Design the slider that carries one hook along a rail under a grooming table.

- The rail is round, 19 mm in diameter, polished stainless.
- The hook is a 4.5 mm stainless wire that leaves the slider straight down; it is joined for good and may not touch the rail.
- The slider must swing freely and slide when pushed by hand.
- The board's underside is 32 mm above the rail's axis.
- Load on the hook: 20 N.
- Water, hair, disinfectant.

Three go on each table, which makes 6,000 a year.

A short length of tube is all this needs. It is stainless 304, like the rail and the wire, so it welds to the hook and doesn't rust where it rubs.

The tube is 25 mm outside with a 2.5 mm wall, giving a 20 mm bore and 1 mm of play on the rail. At 14 mm long it can tilt about 4 degrees before both edges touch. Pushed at the ring it slides; pulled along the rail by the hook's tip it may bite.

The thick wall is there for the hook. A 4.6 mm hole through the lower wall takes the 4.5 mm wire, which can sit 2 mm deep and still stop 0.5 mm short of the bore. The pieces are sawn, drilled, tumbled to take off the burrs, then welded and polished.

The model, in CadQuery:

```python
"""Hook ring."""

import cadquery as cq

RING_D = 25
RING_WALL = 2.5
RING_L = 14
HOOK_HOLE = 4.6


def round_tube(d, wall, length):
    return cq.Workplane("YZ").circle(d / 2).circle(d / 2 - wall).extrude(length)


# Hook hole through the lower wall only
hook_hole = (
    cq.Workplane("XY", origin=(RING_L / 2, 0, 0))
    .circle(HOOK_HOLE / 2)
    .extrude(-RING_D)
)

result = round_tube(RING_D, RING_WALL, RING_L).cut(hook_hole)
```
